With its rear tank full, our robot vacuum lifts its front caster when it sets off briskly. Please design the ballast that holds it down. It must add at least 2.2 N at the caster, which touches the floor 116 mm ahead of the drive axle.

Measured from the axle, the robot's middle and the floor:
- Two plastic posts, cored for 2.9 mm screws, stand 109.5 mm ahead and 46.5 mm to each side. Their tops are 37 mm up.
- The room over them runs from 100.3 to 118.7 mm ahead, between the ends of notched ribs, 70 mm to each side, and up to 59 mm, just under the circuit board.

The air inside can be damp from mopping. We need 60,000 a year at the lowest price that does the job.

2.2 N at the caster takes 2.2 x 116 / 109.5 / 9.81 = 0.24 kg. In aluminium that is 88 cm³, and the room holds only about 57. Steel needs 30 cm³.

A plain block is enough, so I use cold-drawn mild steel flat bar, 18 x 15 mm, sawn to 128 mm. No mould or casting is needed. The bar weighs 0.27 kg and gives 2.5 N at the caster.

Two 3.3 mm holes, 93 mm apart, match the posts and leave 0.4 mm for the screws. They go straight through the 15 mm height, so a simple jig drills them. Lying on the posts, the bar ends 52 mm up, which leaves 7 mm for screw heads under the board. At 18 mm it fits the 18.4 mm between the ribs before and behind it, with 0.2 mm on each side. That is why the bar must be cold-drawn: hot-rolled bar can come more than 0.4 mm too wide. Zinc plating protects it from the damp.

The part in FreeCAD (millimetres):

```python
"""Counterweight. x points ahead and z up, from the middle of its underside: 109.5 mm ahead of the axle and 37 mm above the floor."""

import FreeCAD as App
import Part
from FreeCAD import Vector

WEIGHT = (18, 128, 15)
WEIGHT_SCREW_Y = 46.5
CLEAR = 3.3

SIDES = (1, -1)


def hole(centre, d, z0, z1):
    return Part.makeCylinder(d / 2, z1 - z0, Vector(centre[0], centre[1], z0))


weight = Part.makeBox(*WEIGHT, Vector(-WEIGHT[0] / 2, -WEIGHT[1] / 2, 0))
weight = weight.cut([hole((0, s * WEIGHT_SCREW_Y), CLEAR, -1, WEIGHT[2] + 1) for s in SIDES])

result = weight
Part.show(result)
```
